Clamping strip for the rear rubber blade of a sweeper's washing unit. It presses the blade against a curved beam so that no water escapes behind it.

The blade's outer face lies at 578 mm radius and runs 66.4° each way from the middle. The beam behind it is 20 mm high. Its M5 threads are at 16°, 38° and 61° each side, 10 mm below the top; the screws are button heads 16 mm long, and the blade takes up 4 mm of that. Nothing may stand out past 580 mm radius except the screw heads, and nothing may hang below the beam.

It is splashed with dirty water and road salt all day, and comes off whenever a blade is changed. 60 a year.

With 578 mm inside and 580 outside, the strip can be 2 mm thick. I make it 20 mm high, the same as the beam, so the rubber is gripped over the beam's full face and can bend freely below.

Stainless 304 suits it: a coating would be scratched at the first blade change, and rust would creep under the rubber.

The blank is cut by laser as a straight strip some 1,340 mm long, with six 5.5 mm holes. Then it is curved to the arc. Bending 2 mm sheet to this radius strains its surface by 1 / 579 = 0.17 %, about 330 MPa if it stayed elastic, which is above the yield point. So a straight strip pulled in by its screws would kink near them; a curved one lies flat.

The longest stretch between screws is in the middle, about 320 mm, and is the first place to look if water leaks. The screws reach 10 mm into the beam.

CAD program (FreeCAD, mm):

```python
"""Outer band, drawn where it sits on the machine: x to the left, y to the rear, z up. The arc's centre is at x = 0, y = 944, its middle points to the rear, and the top edge, level with the beam's, is at z = 136."""

import math
import FreeCAD as App
import Part
from FreeCAD import Vector

CONSOLE_DECK_Z = 136
SQUEEGEE_R, SQUEEGEE_Y, SQUEEGEE_HALF, BAND_T, BAND_HIGH = 580, 944, 531.5, 2, 20
SQUEEGEE_SWEEP = math.degrees(math.asin(SQUEEGEE_HALF / SQUEEGEE_R))
SQUEEGEE_SCREWS = (-61, -38, -16, 16, 38, 61)
CLEAR = {3: 3.4, 4: 4.5, 5: 5.5, 6: 6.6, 8: 9, 10: 11, 12: 13.5, 16: 16.5, 20: 21}
UP = Vector(0, 0, 1)


def polar(radius, angle, centre=(0, 0)):
    return centre[0] + radius * math.cos(math.radians(angle)), centre[1] + radius * math.sin(math.radians(angle))


def on_squeegee(angle, radius):
    """Plan place on the squeegee's arc, so many degrees to the left of its middle."""
    return polar(radius, 90 - angle, (0, SQUEEGEE_Y))


SQUEEGEE_SCREW_Z = CONSOLE_DECK_Z - BAND_HIGH / 2
OUTER_BAND_R = SQUEEGEE_R - BAND_T


def squeegee_arc(radius, thickness, high):
    base = Vector(0, SQUEEGEE_Y, CONSOLE_DECK_Z - high)
    sector = Part.makeCylinder(radius + thickness, high, base, UP, 2 * SQUEEGEE_SWEEP)
    sector = sector.rotated(base, UP, 90 - SQUEEGEE_SWEEP)
    return sector.cut(Part.makeCylinder(radius, high + 2, base - UP, UP))


radius = OUTER_BAND_R
thickness = BAND_T
high = BAND_HIGH

holes = []
for a in SQUEEGEE_SCREWS:
    start = Vector(*on_squeegee(a, radius - 1), SQUEEGEE_SCREW_Z)
    outward = Vector(*polar(1, 90 - a), 0)
    holes.append(Part.makeCylinder(CLEAR[5] / 2, thickness + 2, start, outward))

part = squeegee_arc(radius, thickness, high).cut(holes)

result = part
Part.show(result)
```
